The plastic arm of a car's steering servo grips a splined steel shaft. Under a hard knock the spline's teeth try to spread the plastic, so its foot needs a hoop.

- The foot is a round neck of glass-filled nylon, 9.58 mm across and 2.0 mm high, with a 0.3 mm chamfer at its lower edge. Above it the hub widens to a shoulder.
- The spline socket inside is moulded 0.13 mm wide at its mouth. The hoop must close most of that.
- It goes on from below and must stay on when the arm is pulled off the shaft, again and again.
- The servo's case lies 0.7 mm below the neck. Outside diameter: 13 mm at most.
- It can be seen, and gets wet and muddy.
- 30,000 a year.

Aluminium is several times stiffer than the nylon, so a thin hoop holds the neck in. It is turned from 6061 bar, then tumbled and anodised blue against the wet and for looks.

The bore is 9.5 mm, 0.08 mm tight on the neck. Squeezing the neck closes the socket by about the same amount, and a little more at the barb; the fit on the spline is to be tried.

Friction alone might let the ring creep off, so the bore has a barb 0.06 mm high. It rises gently over 0.6 mm on the side that goes on first, and drops steeply on the other. The upper end of the bore opens by 0.12 mm to start the ring on the neck.

With an outside diameter of 11.5 mm the wall is 1 mm. The height of 1.7 mm covers nearly all of the neck and stays clear of the case.

The model, in build123d:

```python
"""Hub ring."""

from build123d import *

RING_D = 11.5
RING_BORE = 9.5
RING_H = 1.7
BARB_Z, BARB_L, BARB_H = 0.4, 0.6, 0.06  # in the ring's bore


def section(*points):
    """Half section of a round piece, as (radius, z)."""
    with BuildSketch(Plane.XZ) as half:
        with BuildLine():
            Polyline(*points, close=True)
        make_face()
    return half.sketch


RING_CHAMFER = 0.15
RING_PROFILE = [(RING_D / 2, 0), (RING_D / 2, RING_H - RING_CHAMFER), (RING_D / 2 - RING_CHAMFER, RING_H)]
BARBED_BORE = [(RING_BORE / 2 + r, z) for r, z in ((0, 0), (0, BARB_Z - BARB_H), (-BARB_H, BARB_Z), (0, BARB_Z + BARB_L), (0, RING_H - 0.4), (0.12, RING_H))]

with BuildPart() as ring:
    revolve(section(*RING_PROFILE, *reversed(BARBED_BORE)), Axis.Z)

result = ring.part
```
